Design the non-return gate in a skimmer's inlet. The skimmer floats with the hinge at the bottom of the inlet, about 38 mm under water.

- Its hinge line is the datum. Two cheeks stand 188 mm apart at the hinge and 187 mm near the free edge, each about 2 mm thick at the hinge. Each has a slot 4.4 mm wide for a pivot.
- The gate closes against the inner face of a sill, whose edge lies 59 mm from the hinge. That face lies 0.8 mm outside the hinge line. The gate must overlap the edge.
- It opens inward by 80°. A fixed surface 3.5 mm beyond the hinge, square to the closed gate, can serve as a stop. At both ends it reaches 20 mm inward from the hinge line. Between them a notch 172 mm wide cuts it back to 7 mm, which leaves room for the foam.
- With the pump off it shuts by buoyancy. A closed-cell foam block, 164 × 28 × 10 mm, is supplied for this and must be held without glue.
- A water head of 5 mm must open it.
- Chlorinated water, leaves and grit. The yearly need is 100,000.

Little force is available, so the gate has to be light and turn freely. It is a 2.2 mm PP plate, injection moulded with its 4 mm pivot stubs in one piece. The 0.4 mm of room in each slot lets grit pass.

The plate reaches 62.5 mm from the hinge and overlaps the sill by 3.5 mm. Four shallow panels thin it to 1.5 mm.

A rim on the inner face holds the foam with 0.3 mm of squeeze a side. The block displaces 46 cm³ and lifts with up to 0.45 N. While the gate is shut, the block's top 3 mm stand out of the water, which leaves 0.40 N. Its middle lies 6.4 mm inside the hinge line, so it closes the gate with about 2.6 N mm. A 5 mm head, with the water 38 mm high outside and 33 mm inside, gives 0.32 N at 18 mm on the 186 mm width, or 5.8 N mm, which lifts the gate off the sill.

Water runs over the edge only when the gate leans by 53°, where the cosine is 38 / 62.5. The hardest point on the way is near 30°. There the foam's lever is 27 sin 30° + 6.4 cos 30° = 19 mm, and it closes with 8.6 N mm. The head gives 5.8 / cos² 30° = 7.7 N mm, and the 8 g of plate above the water add 0.08 N × 26 mm, or 2 N mm. Together these 9.7 N mm open the gate, with only about 1 N mm to spare.

Two heels, 15 mm from the hinge, reach 6.2 mm inside the hinge line, which is 4.8 mm off the plate, and meet the fixed surface at 80°. The gate therefore never swings flat and stays where the foam can lift it back.

CAD program (build123d, mm):

```python
"""Flap."""

from functools import cache
from math import cos, radians, sin, tan
from build123d import *

DRAFT, RIB_DRAFT = 1, 0.6
ROOF_Z = 77
FLAP_Z = 73.5
FLAP_HALF = 93
FLAP_DROP = 62.5
FLAP_OPEN = 80
STUB_D = 4
FLAP_FACES, FLAP_FLOAT, FLAP_FLOAT_AT = (-0.8, 1.4), (164, 28, 10), 27
CUT = Mode.SUBTRACT


def outline(corners):
    """A closed outline through corners (x, y) or (x, y, radius)."""
    points, ends, edges = [Vector(*c[:2]) for c in corners], [], []
    for i, p in enumerate(points):
        r = corners[i][2] if len(corners[i]) > 2 else 0
        a, b = (points[i - 1] - p).normalized(), (points[(i + 1) % len(points)] - p).normalized()
        half = radians(a.get_angle(b)) / 2
        ends.append((p + a * (r / tan(half)), p + (a + b).normalized() * (r / sin(half) - r), p + b * (r / tan(half))) if r else (p,))
    for here, there in zip(ends, ends[1:] + ends[:1]):
        edges += [Edge.make_three_point_arc(*here)] if len(here) > 1 else []
        edges.append(Edge.make_line(here[-1], there[0]))
    return Wire(edges)


def inset(corners, by):
    """The corners of an outline that lies further in."""
    points, moved = [Vector(*c[:2]) for c in corners], []
    hand = 1 if sum(p.cross(q).Z for p, q in zip(points, points[1:] + points[:1])) > 0 else -1
    for i, p in enumerate(points):
        a, b = (p - points[i - 1]).normalized(), (points[(i + 1) % len(points)] - p).normalized()
        q = p + Vector(-a.Y - b.Y, a.X + b.X) * (hand * by / (1 + a.dot(b)))
        r = corners[i][2] if len(corners[i]) > 2 else 0
        moved.append((q.X, q.Y, r and max(r - by * (1 if hand * a.cross(b).Z > 0 else -1), 0.3)))
    return moved


def rect(w, l, r=0, at=(0, 0)):
    return [(at[0] + sx * w / 2, at[1] + sy * l / 2, r) for sx, sy in ((-1, -1), (1, -1), (1, 1), (-1, 1))]


def span(x0, x1, y0, y1, r=0):
    return rect(abs(x1 - x0), abs(y1 - y0), r, ((x0 + x1) / 2, (y0 + y1) / 2))


def mirrored(half):
    """The corners of an outline that is symmetric about its second axis."""
    return half + [(-c[0], *c[1:]) for c in half[::-1] if c[0]]


def prism(corners, z0, z1, draft=0, plane=Plane.XY):
    """The outline at z0, carried to z1 and leaning in on the way by the draft."""
    start = plane.offset(z0) * outline(corners)
    if not draft:
        return Solid.extrude(Face(start), plane.z_dir * (z1 - z0))
    return Solid.make_loft([start, plane.offset(z1) * outline(inset(corners, abs(z1 - z0) * tan(radians(draft))))], ruled=True)


def post(d, z0, z1, at=(0, 0), draft=0, plane=Plane.XY):
    """A round boss or hole of diameter d at z0, narrowing toward z1 by the draft."""
    foot = Plane(plane.from_local_coords((*at, z0)), plane.x_dir, plane.z_dir * (1 if z1 > z0 else -1))
    high = abs(z1 - z0)
    return Solid.make_cone(d / 2, d / 2 - high * tan(radians(draft)), high, foot) if draft else Solid.make_cylinder(d / 2, high, foot)


def left_right(*solids):
    return [*solids, *(s.mirror(Plane.YZ) for s in solids)]


@cache
def make_flap():
    """The weir, lying flat: x along its hinge, -y toward its free edge, +z into the skimmer. Its float stands it shut against the sill, and 5 mm of water head open it."""
    outer, inner = FLAP_FACES
    reach = 15
    heel = (ROOF_Z - FLAP_Z + reach * cos(radians(FLAP_OPEN))) / sin(radians(FLAP_OPEN))
    with BuildPart() as flap:
        with BuildSketch(Plane.XY.offset(outer)):
            add(Face(outline(mirrored([(FLAP_HALF, -FLAP_DROP, 3), (FLAP_HALF + 0.7, 0)]))))
        extrude(amount=inner - outer)
        with BuildSketch(Plane.XY.offset(outer)):
            with Locations((0, -22)):
                with GridLocations(44.5, 0, 4, 1):
                    RectangleRounded(39, 35, 5)
        extrude(amount=0.7, mode=CUT)
        add(post(STUB_D, -FLAP_HALF - 5, FLAP_HALF + 5, plane=Plane.YZ))
        add(left_right(prism(span(FLAP_HALF - 4, FLAP_HALF - 2, -reach - 6, -reach), heel, 0, -DRAFT)))  # they meet the fixed surface when it is open
        seat = rect(*FLAP_FLOAT[:2], 3, (0, -FLAP_FLOAT_AT))
        add(prism(inset(seat, -1), inner + 7, inner - 0.5, -DRAFT) - prism(inset(seat, 0.3), inner + 7, inner - 1, RIB_DRAFT))  # it squeezes the float
    return flap.part


result = make_flap()
```
